A firefighter in wet gloves works a rescue spreader by twisting this part 20° either way. The twist must push a valve spool 2.5 mm sideways, and end at a firm stop.

Datum: the valve body's rear face; the grip's face is 35 mm behind it. Between them stands the valve block: 68 mm across to 5.5 mm, 56 mm to 20 mm, then 34.9 mm. Guide rings on it lie at 1.8–4 mm (68 mm part) and 31–33.2 mm (34.9 mm part). The spool crosses the axis at 12 mm and lies level. It is 10 mm thick and 62 mm long, with round ends. A 3 mm stop pin, 30 mm from the axis and 20° left of straight down as seen from the grip, reaches 10.5 mm. A centring spring's two legs, of 2.7 mm wire, at 21.7 and 27.5 mm, point straight up, reach out to 29.7 mm radius and must straddle a 3 mm pin carried by your part at 27.2 mm radius. They also straddle the block's own 3 mm pin, at 23.5 mm radius, which reaches 29 mm.

Torque is about 3 N m. Mud and rain. 400 a year.

The ring is 34.4 mm long, which leaves 0.3 mm at each face. Bores of 68.3 and 35.3 mm run on the two guide rings.

Inside, two spiral slots 10.15 mm wide take the spool's ends. As one wall moves in, the opposite one moves out by the same amount, so the spool is driven both ways: 2.5 mm for 20°. At least 3.7 mm of wall remains outside the slots.

A 4.8 mm wide arc notch lets the 3 mm stop pin travel exactly 20° each way. A wider arc gives the spring legs room, and a hole drilled from the rear holds their pin.

The outside swells from 75 to 82 mm, with eight scallops 3 mm deep, so that a wet glove doesn't have to rely on friction.

7075-T6 keeps the ring light, and hard anodising protects the cam from the steel spool. It is turned, and then cam, notch and scallops are milled. The slots' round ends suit an ordinary cutter.

The model, in OpenSCAD:

```openscad
/*
Control ring. Its axis is X and Z is up; x = 0 is its front face, 0.3 mm behind the valve body's rear face.

The valve block and its stop pin start REGISTER ahead of the valve body's rear face.
*/

$fn = 96;
eps = 0.01;

REGISTER = 3.5;
FLANGE_D = 68;
FLANGE_T = 9;
HUB_D = 56;
BLOCK_D = 35;
RING_PLAY = 0.3;
DOWEL_D = 3;
DOWEL_L = 14;
STOP_R = 30;
STOP_ANGLE = 250;
NOTCH_W = 4.8;
SPOOL_D = 10;
SPOOL_L = 62;
SPOOL_TRAVEL = 2.5;
CAM_PLAY = 0.075;
DRIVER_R = 27.2;
TWIST = 20;
END_PLAY = 0.3;
RING_L = 34.4;
RING_D = 75;
CROWN_D = 82;
CROWN_X = 22;
CROWN_R = 20;
SCALLOPS = 8;
SCALLOP_R = 60;
SCALLOP_DEPTH = 3;
SCALLOP_START = 12;
CAM_FLOOR = 17.5;
RING_FLOOR = 29;
BLEND_R = 10;
ROUND_R = 2;
CHAMFER = 0.5;

function polar(centre, radius, angle) = centre + radius * [cos(angle), sin(angle)];

// points along an arc, without its last one
function arc(centre, radius, from, to) =
    let (steps = ceil($fn * abs(to - from) / 360))
    [for (i = [0 : steps - 1]) polar(centre, radius, from + (to - from) * i / steps)];

// centre of the circle through three points
function arc_centre(a, b, c) =
    let (u = b - a, v = c - a)
    a + [v.y * (u * u) - u.y * (v * v), u.x * (v * v) - v.x * (u * u)] / (2 * cross(u, v));

RING_STEP = FLANGE_T - REGISTER;
NOTCH_FLOOR = DOWEL_L - REGISTER + END_PLAY;

// A round-ended slot along an arc; its radius changes by rise on each side of the middle.
module arc_slot(r, angle, half, width, depth, rise = 0) {
    start = polar([0, 0], r - rise, -half);
    middle = [r, 0];
    end = polar([0, 0], r + rise, half);
    centre = arc_centre(start, middle, end);
    radius = norm(middle - centre);
    from = atan2(start.y - centre.y, start.x - centre.x);
    to = atan2(end.y - centre.y, end.x - centre.x);

    rotate(angle)
        linear_extrude(depth)
            polygon(concat(
                arc(centre, radius + width / 2, from, to),
                arc(end, width / 2, to, to + 180),
                arc(centre, radius - width / 2, to, from),
                arc(start, width / 2, from + 180, from + 360)
            ));
}

// The ring's cam: a spiral for each end of the spool.
module cam_slots() {
    spool = (SPOOL_L - SPOOL_D) / 2;
    over = 1.1;
    width = SPOOL_D + 2 * CAM_PLAY;
    for (end = [[0, 1], [180, -1]])
        arc_slot(spool, end[0], over * TWIST, width, CAM_FLOOR, -end[1] * over * SPOOL_TRAVEL);
}

module stop_notch() {
    half = TWIST - (NOTCH_W - DOWEL_D) / 2 / STOP_R * 180 / PI;
    arc_slot(STOP_R, STOP_ANGLE, half, NOTCH_W, NOTCH_FLOOR);
}

module leg_room() {
    arc_slot(DRIVER_R, 90, TWIST + 6, 9, RING_FLOOR);
}

module control_ring_blank() {
    flange_r = (FLANGE_D + RING_PLAY) / 2;
    hub_r = (HUB_D + 0.6) / 2;
    block_r = (BLOCK_D + RING_PLAY) / 2;

    // centres of the crown, of the blend before it and of the round after it
    crown_y = CROWN_D / 2 - CROWN_R;
    blend_y = RING_D / 2 + BLEND_R;
    blend_x = CROWN_X - sqrt(pow(CROWN_R + BLEND_R, 2) - pow(blend_y - crown_y, 2));
    round_x = RING_L - ROUND_R;
    round_y = crown_y + sqrt(pow(CROWN_R - ROUND_R, 2) - pow(round_x - CROWN_X, 2));

    // angles where the crown's arc starts and ends
    crown_start = atan2(blend_y - crown_y, blend_x - CROWN_X);
    crown_end = atan2(round_y - crown_y, round_x - CROWN_X);

    // x along the axis, y outwards
    profile = concat(
        [[0, flange_r + CHAMFER], [0, RING_D / 2]],
        arc([blend_x, blend_y], BLEND_R, -90, crown_start - 180),
        arc([CROWN_X, crown_y], CROWN_R, crown_start, crown_end),
        arc([round_x, round_y], ROUND_R, crown_end, 0),
        [
            [RING_L, round_y],
            [RING_L, block_r],
            [RING_FLOOR + CHAMFER, block_r],
            [RING_FLOOR, block_r + CHAMFER],
            [RING_FLOOR, hub_r],
            [RING_STEP, hub_r],
            [RING_STEP, flange_r],
            [CHAMFER, flange_r]
        ]
    );

    rotate_extrude($fn = 180)
        polygon([for (p = profile) [p.y, p.x]]);
}

module scallops() {
    for (i = [0 : SCALLOPS - 1])
        rotate(-SCALLOP_START + i * 360 / SCALLOPS)
            translate([CROWN_D / 2 - SCALLOP_DEPTH + SCALLOP_R, 0, 0])
                cylinder(r = SCALLOP_R, h = RING_L, $fn = 360);
}

module driver_hole() {
    translate([0, DRIVER_R, RING_FLOOR - 1.5])
        cylinder(d = DOWEL_D - 0.02, h = RING_L - RING_FLOOR + 1.5 + eps);
}

// drawn with its axis along Z, then laid along X
rotate([90, 0, 90])
    difference() {
        control_ring_blank();
        scallops();
        cam_slots();
        stop_notch();
        leg_room();
        driver_hole();
    }
```
